- Covers the bare shaft end of a new motor against knocks and rust until the coupling is fitted.
- The shaft end is 38 mm in diameter and 80 mm long, measured from its tip to a 45 mm shoulder.
- A key 10 mm wide stands 3 mm above the shaft, from 5 to 75 mm from the tip.
- It must stay on in transport, yet come off by hand without tools.
- Stores and lorries, with an oiled shaft.
- 2,000 a year.

Something that grips by itself and pulls off by hand should be soft and a little too small. I mould a closed sleeve in TPE with a 0.8 mm wall.

Its bore is 37.4 mm at the closed end and opens by 0.55° a side toward the mouth. The same taper releases the moulding core and limits the grip to roughly the first 32 mm of shaft, so the sleeve starts easily and tightens only near home.

A hollow ridge along one side makes room for the key. Inside it reaches at least 22.4 mm from the axis, where the key's top is at 22 mm, so the key turns the sleeve into place but doesn't stretch it. The sleeve is 79 mm deep and stops 1 mm short of the shoulder, so the shaft's tip can seat against the closed end.

The model, in CadQuery:

```python
"""Shaft protector."""

import math
import cadquery as cq

SHAFT_END_D, SHAFT_END_L = 38, 80  # IEC 60072, k6
KEY = (10, 8, 70)
PROTECTOR_WALL, PROTECTOR_GRIP, PROTECTOR_DRAFT = 0.8, 0.6, 0.55
PROTECTOR_RIDGE_R, PROTECTOR_RIDGE_START = 24, 0.5


def tan(degrees):
    return math.tan(math.radians(degrees))


PROTECTOR_L = SHAFT_END_L - 1


def protector_form(wall):
    """The protector's inside (wall 0) or outside, from the shaft's end at z = 0 to its mouth."""
    r, flare = (SHAFT_END_D - PROTECTOR_GRIP) / 2 + wall, PROTECTOR_L * tan(PROTECTOR_DRAFT)
    ridge, width = PROTECTOR_RIDGE_R - PROTECTOR_WALL - flare + wall, KEY[0] + 2 * wall
    sleeve = (
        cq.Workplane("XZ")
        .polyline([(0, -wall), (r, -wall), (r + flare, PROTECTOR_L), (0, PROTECTOR_L)])
        .close()
        .revolve(360, (0, 0), (0, 1))
        .faces("<Z")
        .edges()
        .fillet(1.2 + wall)
    )
    height = PROTECTOR_L - PROTECTOR_RIDGE_START + wall
    spread = height * tan(PROTECTOR_DRAFT)
    foot = cq.Sketch().rect(ridge, width).vertices().fillet(0.6 + wall)
    mouth = cq.Sketch().rect(ridge + 2 * spread, width + 2 * spread).vertices().fillet(0.6 + wall + spread)
    return (
        cq.Workplane("XY", origin=(ridge / 2, 0, PROTECTOR_RIDGE_START - wall))
        .placeSketch(foot, mouth.moved(cq.Location(cq.Vector(0, 0, height))))
        .loft()
        .faces("<Z")
        .edges()
        .fillet(0.4 + wall)
        .union(sleeve)
    )


outside, inside = protector_form(PROTECTOR_WALL), protector_form(0)

result = outside.cut(inside)
```
